Press keys for the control panel of a laboratory instrument. A thin film, glued over the panel, seals them; the finger presses through it onto the key, which works a small switch on the board behind.

Heights are from the top of the switch's button.
- The button is 3.5 mm in diameter and stands 6 mm above the switch's body.
- The panel's outer face is at 3.0 mm, its inner face at 0.5 mm. Each key has a round hole of 10.6 mm, and the holes are 20 mm apart.
- The film lies at the panel's face and must stay flat over the key at rest. Round each hole the panel's face is sunk by 0.5 mm, 18 mm in diameter, so that the film isn't glued there and is free to flex.
- The switch needs 0.25 mm of travel and about 3 N.
- The key must not come out to the front, even with the film off, and has no other fixing.
- 8,000 a year.

With no fixing allowed, the key is simply shut in between panel and switch. Its 10 mm body passes the 10.6 mm hole with 0.3 mm all round, and its top lies 3.0 mm above the button, flush with the panel, so the film stays flat. The top edge is rounded by 1 mm, to be kind to the film.

Behind the panel a 12 mm flange is too large for the hole and keeps the key in. At rest it is 0.5 mm from the panel's inner face, so it doesn't preload the switch.

The flange is 2 mm deep and has a 3.8 mm socket that drops over the button. That centres the key, and the socket's floor presses the button directly. The key still stands 4 mm clear of the switch's body.

It is a plain ABS moulding without undercuts: body and flange open one way, the socket the other.

The model, in CadQuery:

```python
"""Key. Shut in between the bezel and the switch's button, whose top is z = 0."""

import cadquery as cq

BEZEL_H = 12
KEY_D = 10
SWITCH_H = 9.5
CONTROL_TOP = -0.5

KEY_H = BEZEL_H - CONTROL_TOP - SWITCH_H

key = (
    cq.Workplane("XZ")
    .polyline([(0, 0), (KEY_D / 2, 0), (KEY_D / 2 - 0.1, KEY_H), (0, KEY_H)])
    .close()
    .revolve(360, (0, 0, 0), (0, 1, 0))
    .faces(">Z")
    .edges()
    .fillet(1)
)
key = key.union(cq.Workplane("XY").circle(KEY_D / 2 + 1).extrude(-2))
key = key.cut(cq.Workplane("XY").circle(1.9).extrude(-2))

result = key
```
